Four of these go into each vacuum pump, 1,200 a year. Where a shaft leaves the pumping chamber, the piece turns with it at 2,900 rpm and carries four piston rings. The rings keep oil out of the chamber and solvent out of the oil.

Measured from the chamber's end face:
- The shaft's seat is Ø37.98, with a shoulder at 0. The next piece on the shaft butts against yours at 30, and a nut clamps the whole stack.
- The standing wall round it has a Ø50 bore from 0 to 28.
- Nitrogen enters that bore through a Ø10 hole centred at 15. Two rings belong on either side of it.

The rings are grey iron, split, 2 mm wide, with a Ø46 bore. They spring outward into the Ø50 bore and stand still there. As the pump warms, the shaft shifts lengthwise by up to 0.36 mm against the wall. The wall's bore may not be touched by anything but the rings.

The rings stand still while their grooves turn past them, at about 48 mm diameter and so at 7 m/s. That sets the material: 42CrMo4, nitrided against wear. Bore, lands and grooves are turned in one chucking, so they run true to each other; bore and end faces are ground after nitriding.

The grooves are 3 mm wide for 2 mm rings. The 1 mm of play takes the shaft's 0.36 mm shift, so no ring is pushed along its bore. Their floors lie at Ø45, 0.5 mm under the rings, and leave 3.5 mm of wall over the shaft.

Between the pairs a 5 mm groove at the nitrogen hole spreads the gas right round. The lands are Ø49.6: 0.2 mm off the bore, close enough to throttle leakage and wide enough not to touch.

The length is exactly 30 mm, and the parallel faces pass the nut's clamping force on without bending the shaft.

The model, in FreeCAD:

```python
"""Seal sleeve. Carries two pairs of piston rings, with the sealing gas's groove between them."""

import FreeCAD as App
import Part
from FreeCAD import Vector

BREAK = 0.5
SLEEVE_BORE, SEAL_BORE = 38, 50
RING_AT = (3.5, 8, 20, 24.5)
RING_W = 2
RING_PLAY, RING_FLOOR_D, LAND_D, GAS_GROOVE_W = 1, 45, 49.6, 5  # the seal sleeve's grooves; their play takes the shaft's growth
PLATE_T = 30


def tube(d, inside, z0, z1):
    """A ring."""
    base = Vector(0, 0, z0)
    return Part.makeCylinder(d / 2, z1 - z0, base).cut(Part.makeCylinder(inside / 2, z1 - z0, base))


grooves = [(z + RING_W / 2, RING_W + RING_PLAY) for z in RING_AT] + [(PLATE_T / 2, GAS_GROOVE_W)]
sleeve = tube(LAND_D, SLEEVE_BORE, 0, PLATE_T)
sleeve = sleeve.makeChamfer(BREAK, [e for e in sleeve.Edges if isinstance(e.Curve, Part.Circle)])
for middle, width in grooves:
    sleeve = sleeve.cut(tube(SEAL_BORE, RING_FLOOR_D, middle - width / 2, middle + width / 2))

result = sleeve
Part.show(result)
```
